Between a moving carriage and the wall of its channel is a 1 mm gap, open to falling chips and dust. This part travels with the carriage and shields that gap along one flank. It must not rub.

Datum: screw axis, carriage's middle.
- Carriage flank at x 29.5. End plates' outer faces at y ±51.5, their side edges at x 29.1.
- Channel wall at x 30.5. Its top is at z -3, flat out to x 36, then falling away at 30°.
- Fixing: one 2.2 mm tapping screw at each end, into the end faces at x 26.5, z -2.75. Rubber on those faces leaves x 22.8 outward free between z -5.3 and 0. A screw head on the same face, 5.7 mm across and centred at x 21, z 0, reaches into that room to x 23.85.
- The same piece should serve both flanks.
- 2,000 a year, at little cost.

The gap is only 1 mm, so the shield has to be thin sheet: DC01, 0.4 mm, laser cut flat and then formed. Against the flank it leaves 0.6 mm to the channel's wall.

The web rises above the channel, then folds outward by 105° and down again by a further 30°, like a small roof. Its edge hangs over the flat top at x 36, about 0.5 mm above it, so dirt falls outside the gap and nothing rubs.

At each end an ear 4.5 mm high wraps round onto the end plate and takes the screw in a 2.4 mm hole. The inside bend is 0.4 mm, which the set-back edge of the plate clears. Both ends are alike, so the piece turned end for end fits the other flank.

CAD program (CadQuery, mm):

```python
"""Side seal. Shields the gap between the carriage's +x flank and the channel; an ear at each end wraps the end plate."""

import math

import cadquery as cq

BODY_L, BODY_W = 73, 59
CAP_T = 14.2
SEAL_PLATE_T = 0.8
STRIP_T, STRIP_R, STRIP_CORNER, STRIP_Z0, STRIP_Z1 = 0.4, 0.4, 1, -5, -0.2
STRIP_RUNS = ((105, 4), (30, 2.2))  # bend and the flat after it
EAR_X = 26.5
EAR_Z = -2.75
EAR_H = 4.5
EAR_END = 24.3
EAR_HOLE = 2.4


def chord(radius, angle, direction):
    """The step from start to end of an arc, given the direction of its chord."""
    length = 2 * radius * math.sin(math.radians(angle / 2))
    return length * math.cos(math.radians(direction)), length * math.sin(math.radians(direction))


def ear_block(offset, radius):
    """A block with rounded +x corners, its sides offset outward from the ears' centre line."""
    return (
        cq.Workplane("XY", origin=(EAR_END, 0, STRIP_Z0))
        .box(x + offset - EAR_END, 2 * (end + offset), EAR_H, centered=(False, True, False))
        .edges("|Z and >X")
        .fillet(radius)
    )


x, end = BODY_W / 2 + STRIP_T / 2, BODY_L / 2 + CAP_T + SEAL_PLATE_T + STRIP_T / 2
bend = STRIP_R + STRIP_T / 2

# up the outside of the bends, across the tip and back along the inside
heading = 90
profile = cq.Workplane("XZ").moveTo(x - STRIP_T / 2, STRIP_Z0).lineTo(x - STRIP_T / 2, STRIP_Z1)
for angle, length in STRIP_RUNS:
    profile = profile.tangentArcPoint(chord(STRIP_R + STRIP_T, angle, heading - angle / 2))
    heading -= angle
    profile = profile.polarLine(length, heading)
profile = profile.polarLine(STRIP_T, heading - 90)
for angle, length in reversed(STRIP_RUNS):
    profile = profile.polarLine(length, heading + 180)
    profile = profile.tangentArcPoint(chord(STRIP_R, angle, heading + 180 + angle / 2))
    heading += angle
profile = profile.lineTo(x + STRIP_T / 2, STRIP_Z0).close()

strip = (
    profile.extrude(end - bend - STRIP_T, both=True)
    .faces(">X")
    .edges("not |Y")
    .fillet(STRIP_CORNER)
)

ears = ear_block(STRIP_T / 2, STRIP_R + STRIP_T).cut(ear_block(-STRIP_T / 2, STRIP_R))
holes = (
    cq.Workplane("XZ")
    .center(EAR_X, EAR_Z)
    .circle(EAR_HOLE / 2)
    .extrude(1.5 * end, both=True)
)

result = strip.union(ears).cut(holes)
```
